This is the strut that carries an exoskeleton's right arm from the hip. Datum is the centre of the hip's ball joint.

At the foot, a bonded plug 11.5 mm in diameter and 18 long enters the strut. Its flange meets the strut's end 37.5 mm from the ball, on a line rising backward at 45°. At the top, a clamp holds the strut upright, 138 behind and 70 inboard of the ball, from 440 to 506 up. It takes round stock up to 20 mm, and a 4 mm cross pin at 497 up fixes its angle, square to a line running 59 forward for 92 outward.

Go round the belt: its flat side is 21 inboard, its corner has a 130 mm radius about an upright axis 151 inboard, and it reaches 97 up. The back pack starts 108 inboard. Bending reaches 56 Nm just below the clamp. Two a year; keep it light.

The foot and the clamp lie on different lines, with the belt's corner between them. One tube with two bends joins them without a welded or bolted joint. It leaves the foot at 45°, turns about 40° outside the belt and another 52° into the upright. Both bends have a 32 mm radius, twice the tube's diameter.

The size follows from the 56 Nm. A tube of 15.9 mm with a 3.2 mm wall has a section modulus of 342 mm³, so it sees 165 MPa. 6061-T6 yields at about 275. It won't take such tight bends in that temper, so it is bent soft, then solution-treated and aged.

The tube's own bore is 9.5 mm, so the foot is drilled out to 11.7 mm, 19 deep, for the plug and its adhesive. The 4 mm pin hole is near the top, where little bending is left. Black anodising protects the surface.

CAD program (OpenSCAD, mm):

```openscad
// Strut tube. One tube from the hip to the clamp, bent in two planes.
//
// The centre of the hip's ball joint is at HIP, not at the origin; x points forward, y inboard, z up.

$fn = 96;
eps = 0.01;

HIP = [-20, -221, 29];
HINGE = [-99, -243, 522];  // middle of the shoulder hinge
STRUT_D = 15.875;
STRUT_WALL = 3.175;
BEND_R = 32;
STRUT_PIN_Z = 4;
STRUT_KNEE = [-158, -151, 182];
STRUT_TOP = 535;
STRUT_SLOPE = 45;
STRUT_FOOT = 122;
EYE_L = 36;
PLUG_L = 18;
PLUG_FLANGE = 1.5;
PLUG_HOLE = 11.7;  // the strut's foot is drilled out for the plug and its glue
PLUG_DEPTH = PLUG_L + 1;

FOOT_WAY = [-cos(STRUT_SLOPE), 0, sin(STRUT_SLOPE)];
STRUT_ANKLE = HIP + FOOT_WAY * STRUT_FOOT;
STRUT_MOUTH = HIP + FOOT_WAY * (EYE_L + PLUG_FLANGE);
STRUT_PATH = [[STRUT_KNEE.x, STRUT_KNEE.y, STRUT_TOP], STRUT_KNEE, STRUT_ANKLE, STRUT_MOUTH];
LINK_SPAN = HINGE - STRUT_KNEE;

function unit(v) = v / norm(v);

// Turns z to the given unit vector.
module along(way) {
    rotate([0, acos(way.z), atan2(way.y, way.x)]) children();
}

// A blind hole into -z, with its drill point.
module drilled(d, depth) {
    point = d / 2 / tan(59);
    rotate_extrude()
        polygon([[0, eps], [0, -depth - point], [d / 2, -depth], [d / 2, eps]]);
}

// A round rod through the points, bent at the inner ones; both ends run on by over.
module bent_rod(points, d, over = 0) {
    last = len(points) - 1;
    ways = [for (k = [0 : last - 1]) unit(points[k + 1] - points[k])];
    bends = [for (k = [0 : last]) k == 0 || k == last ? 0 : acos(ways[k - 1] * ways[k])];
    setbacks = [for (bend = bends) BEND_R * tan(bend / 2)];

    // straight lengths
    for (k = [0 : last - 1]) {
        start = k == 0 ? -over : setbacks[k] - eps;
        end = norm(points[k + 1] - points[k]) - setbacks[k + 1] + (k + 1 == last ? over : eps);
        translate(points[k] + ways[k] * start)
            along(ways[k])
                cylinder(d = d, h = end - start);
    }

    // bends, each turned about its own centre
    for (k = [1 : last - 1]) {
        u = ways[k - 1];
        v = ways[k];
        out = unit(u * (u * v) - v);
        axis = cross(out, u);
        centre = points[k] - u * setbacks[k] - out * BEND_R;
        multmatrix([
            [out.x, u.x, axis.x, centre.x],
            [out.y, u.y, axis.y, centre.y],
            [out.z, u.z, axis.z, centre.z],
            [0, 0, 0, 1]
        ])
            rotate_extrude(angle = bends[k], $fn = 240)
                translate([BEND_R, 0]) circle(d = d, $fn = 96);
    }
}

difference() {
    bent_rod(STRUT_PATH, STRUT_D);
    bent_rod(STRUT_PATH, STRUT_D - 2 * STRUT_WALL, eps);

    // pin hole, square to the link
    translate([STRUT_KNEE.x, STRUT_KNEE.y, HINGE.z + STRUT_PIN_Z])
        rotate([0, 0, atan2(LINK_SPAN.y, LINK_SPAN.x)])
            rotate([-90, 0, 0])
                cylinder(d = 4, h = 2 * STRUT_D, center = true);

    translate(STRUT_MOUTH)
        along(-FOOT_WAY)
            drilled(PLUG_HOLE, PLUG_DEPTH);
}
```
